Each end of a truck's lifting crank needs a pivot that a mechanic can slide out by hand. From the end of the crank's tube, a 25 mm socket runs 54 mm inward, and an M8 set screw enters it from the side at 40 mm. Outward, a fixed plate with a composite bush, 25 mm in bore and length, stands from 2.5 to 27.5 mm. The pin turns with the crank, 33° in all, under 38 kN across the bush. It works near the floor, in dust. Two per truck make 400 a year.

The pin overhangs the tube, so bending rules. From the middle of the bush to the tube's end is 15 mm: 38,000 × 15 = 570 N m, which on 25 mm gives about 373 MPa. That is too much for mild steel, so I turn it from 42CrMo4, then induction harden and grind it, which also gives the bush a hard, smooth partner at 61 MPa.

It is ground to 24.97 mm, to slide in by hand. It measures 78 mm under the head, so 49 mm sit in the socket and 5 mm stay free at the bottom.

The set screw bears in a neck 22 mm in diameter and 9 mm wide. That keeps the pin in place without raising a burr on the ground surface, and puts the thinner section deep in the tube, away from the worst bending. A 30 mm head, 3 mm thick, gives a grip for pulling it out.

CAD program (build123d, mm):

```python
"""Crank pin."""

import math
from functools import cache
from build123d import *

FORK_X = 185
CRANK_TUBE_X = FORK_X + 32
SHAFT_D = 25
CRANK_PIN_L = 78
THRUST_WASHER, CRANK_FLOAT, SET_SCREW_X = (26, 44, 1.5), 1, FORK_X - 8
HEEL_PLATE_X = CRANK_TUBE_X + THRUST_WASHER[2] + CRANK_FLOAT
HEEL_PLATE_T = 25
PIN_FREE = 0.03
PIN_PLAY = 1.5


def outline(*corners):
    """A face through corners (u, v) or (u, v, radius)."""
    spots, runs = [Vector(*c[:2]) for c in corners], []
    for k, corner in enumerate(corners):
        here, radius = spots[k], corner[2] if len(corner) > 2 else 0
        back, on = (spots[k - 1] - here).normalized(), (spots[(k + 1) % len(spots)] - here).normalized()
        half = math.radians(back.get_angle(on)) / 2
        reach = radius / math.tan(half)
        runs.append((here + back * reach, here + (back + on).normalized() * (radius / math.sin(half) - radius), here + on * reach) if radius else (here,))
    edges = []
    for run, following in zip(runs, runs[1:] + runs[:1]):
        if len(run) == 3:
            edges.append(Edge.make_three_point_arc(*run))
        if (following[0] - run[-1]).length > 1e-6:
            edges.append(Edge.make_line(run[-1], following[0]))
    face = Face(Wire(edges))
    return face if face.normal_at().Z > 0 else -face


def turned(*profile, at=Location(), mode=Mode.ADD):
    """Revolves corners (radius, z) or (radius, z, fillet) about z."""
    add(at * Solid.revolve(Plane.XZ * outline(*profile), 360, Axis.Z), mode=mode)


CRANK_PIN_X, CRANK_PIN_R, NECK_R = HEEL_PLATE_X + HEEL_PLATE_T + PIN_PLAY, (SHAFT_D - PIN_FREE) / 2, 11
NECK = (CRANK_PIN_X - SET_SCREW_X - 4.5, CRANK_PIN_X - SET_SCREW_X + 4.5)
CRANK_PIN = [(0, -3), (15, -3), (15, 0), (CRANK_PIN_R, 0), (CRANK_PIN_R, NECK[0]), (NECK_R, NECK[0]), (NECK_R, NECK[1]), (CRANK_PIN_R, NECK[1]),
             (CRANK_PIN_R, CRANK_PIN_L - 1), (CRANK_PIN_R - 1, CRANK_PIN_L), (0, CRANK_PIN_L)]


@cache
def make_crank_pin():
    """Runs in the fixed plate's bush; a set screw in the crank bears in its neck. The head's underside is z = 0 and z runs inward, so the tube's end lies at z = 29."""
    return round_piece(CRANK_PIN)


def round_piece(profile):
    with BuildPart() as piece:
        turned(*profile)
    return piece.part


result = make_crank_pin()
```
